Each leg of a charging robot's fork is a steel tube, 50 mm outside with a 2.5 mm wall, that slopes down toward its free end when the arm is lowered. This part ends the tube and carries the clevis on which the contact head hangs.

Requirements:
- Two clevis plates stand on its outer face, each 5 mm thick and 36 mm wide, 22.4 mm apart and centred on the tube.
- The clevis pin lies 55 mm beyond that face and loads the leg with up to 800 N across it.
- Nothing may stand out beyond the tube, where cable cleats are slipped on.
- Rain and condensation mustn't collect in the leg.
- Outdoors, 600 a year.

Everything here is welded, so the cap is a plain disc of S355, laser-cut to the tube's 50 mm.

It can be thin because of where the clevis plates stand. Their corners are 21 to 24 mm from the centre, and the tube's wall begins at 22.5 mm. The 44 Nm from the pin (800 N × 55 mm) is strongest at those corners and passes almost straight into the wall, with little bending of the disc. I make it 5 mm thick, the same as the plates, so both sides of their welds heat alike. At the rim the tube's wall is only half as thick, so there the arc is held toward the disc. The disc leaves the rim weld no room inside the tube's 50 mm, so that weld is ground flush.

A 6 mm hole lets hot air out while the cap is being welded, and drains the leg afterwards. In the middle of the disc its lower edge would be 19.5 mm above the bottom of the bore, so with the leg sloping at 45° about 5 ml of water would stay behind the disc each time the arm is lowered. The hole therefore lies 18 mm from the centre toward the leg's underside, midway between the plates, and the disc is welded on with the hole lowest. Only 1.5 mm is left below it, which holds less than a drop, and 4 mm of disc remains between the hole and the rim for the weld.

The model, in FreeCAD:

```python
"""Leg cap."""

import FreeCAD as App
import Part
from FreeCAD import Vector

LEG_D = 50
CLEVIS_T = 5

t = CLEVIS_T
holes = [(0, -18, 6)]  # drains the leg, whose underside is toward -y

piece = Part.makeCylinder(LEG_D / 2, t)
for x, y, d in holes:
    piece = piece.cut(Part.makeCylinder(d / 2, t, Vector(x, y, 0)))

result = piece
Part.show(result)
```
